Design the flexible layer of a side-leg link in a one-gram hopping robot; 80 a year. It is bonded between stiff skins and forms the hinge at both ends of the link.

- Hinge lines lie 20.5 mm apart; the link is 10 mm wide.
- Each hinge turns from 0 to 78 degrees, at least 200 times.
- The skins leave 0.45 mm free, centred on each hinge line. Of five equal fields along the line, only the outer two and the middle one may carry film across; stiff teeth fill the others.
- One end is held in a plate of 10 x 5 mm, hinged on its long edge. Two more films are held in the same layer of that plate: one from the opposite long edge, one from a short end. They mustn't overlap.
- The other end is held in a knee tab that reaches 1 mm beyond its hinge line.
- The motor's pull, up to 0.3 N, must not buckle the hinges.

Polyimide film bends sharply without cracking and cuts cleanly by laser. At 0.025 mm thick, 78 degrees over 0.45 mm strains it by 0.0125 × 1.36 / 0.45 = 3.8%: a slight set, far from tearing. Halving the thickness would halve the strain but leave an eighth of the bending stiffness, and buckling matters more here.

One piece serves as pane and both hinges, so no joint lies in a flexure. The pane fills the link's full 10 mm width. Three webs cross each hinge line, with open slots between them for the teeth.

In the plate, the tail starts 9.3 mm wide and narrows at 45 degrees to 4.9 mm, 2.4 mm behind the hinge line. These mitres leave room for the film from the short end, and stopping short of the middle clears the opposite one. Both sides are mitred, so the same film fits either leg. The knee end is a plain strip as long as the tab.

The film is cut flat; the shape shown has its hinges bent to 51 degrees.

The part in CadQuery (millimetres):

```python
"""Wide link film."""

from math import cos, radians, sin, sqrt, tan
import cadquery as cq

FILM_T = 0.025
PLATE_L = 10
PLATE_W = 5
LINK_L = 20.5  # hinge line to hinge line
WIDE = PLATE_L  # the two side legs
NARROW = 4.7  # the rear leg
TAB_L = 1.0
FIELDS = 5
FLEX_L = 0.45  # free film between the skins
SETBACK = FLEX_L / 2  # hinge line to either end of a web
FLEX_R = 0.45  # film's mid-plane radius in a hinge as drawn
FILM_GAP = 0.2  # slits between the plate's skins part the layer, so that each link has its own film
TAIL_L = (PLATE_W - FILM_GAP) / 2
NECK = {width: side - FLEX_L - sqrt(2) * FILM_GAP for width, side in ((WIDE, PLATE_L), (NARROW, PLATE_W))}  # width of a flexure at the plate
LINK_ANGLE = 51
FLEX_SETBACK, FLEX_ARC = FLEX_R * tan(radians(LINK_ANGLE / 2)), FLEX_R * radians(LINK_ANGLE)
FLEX_GAIN = 2 * FLEX_SETBACK - FLEX_ARC  # by which the film cuts the corner at a hinge line


def webs(width, across):
    """The three strips of film that bridge a hinge, from y to y, within that overall width."""
    pitch = width / FIELDS
    return [(max((k - 0.5) * pitch, -across / 2), min((k + 0.5) * pitch, across / 2)) for k in range(-(FIELDS // 2), FIELDS // 2 + 1, 2)]


def sloped(x):
    """The plane of the film beyond a hinge line at x, sloping down towards +x."""
    a = radians(LINK_ANGLE)
    return cq.Plane(origin=(x, 0, 0), xDir=(cos(a), 0, -sin(a)), normal=(sin(a), 0, cos(a)))


def film_tail(width):
    """The mitred end of a film that lies in the plate, behind the hinge line at x = 0."""
    half = NECK[width] / 2
    return (
        cq.Workplane(sloped(0))
        .polyline([(-SETBACK, -half), (-SETBACK, half), (-SETBACK - half, 0)])
        .close()
        .extrude(FILM_T / 2, both=True)
        .intersect(cq.Workplane(sloped(0)).box(2 * TAIL_L, width, 1))
    )


def web(low, high):
    """A strip of film bent round the hinge line at x = 0, from y = low to y = high."""

    def on_arc(r, angle):
        return FLEX_SETBACK - r * sin(radians(angle)), FLEX_R - r * cos(radians(angle))

    outer, inner = FLEX_R + FILM_T / 2, FLEX_R - FILM_T / 2
    straight = SETBACK - FLEX_SETBACK
    return (
        cq.Workplane("XZ", origin=(0, high, 0))
        .moveTo(SETBACK, -FILM_T / 2)
        .lineTo(FLEX_SETBACK, -FILM_T / 2)
        .threePointArc(on_arc(outer, LINK_ANGLE / 2), on_arc(outer, LINK_ANGLE))
        .polarLine(straight, 180 - LINK_ANGLE)
        .polarLine(FILM_T, 90 - LINK_ANGLE)
        .polarLine(straight, -LINK_ANGLE)
        .threePointArc(on_arc(inner, LINK_ANGLE / 2), on_arc(inner, 0))
        .lineTo(SETBACK, FILM_T / 2)
        .close()
        .extrude(high - low)
    )


width = WIDE

tail = film_tail(width)
tab = (
    cq.Workplane(sloped(LINK_L))
    .center(SETBACK, 0)
    .box(TAB_L + FLEX_GAIN - SETBACK, width, FILM_T, centered=(False, True, True))
)
film = cq.Workplane("XY").box(LINK_L - FLEX_L, width, FILM_T).translate((LINK_L / 2, 0, 0))

for low, high in webs(width, NECK[width]):
    film = film.union(web(low, high))
for low, high in webs(width, width):
    film = film.union(web(low, high).rotate((0, 0, 0), (0, 1, 0), 180).translate((LINK_L, 0, 0)))

result = film.union(tail).union(tab)
```
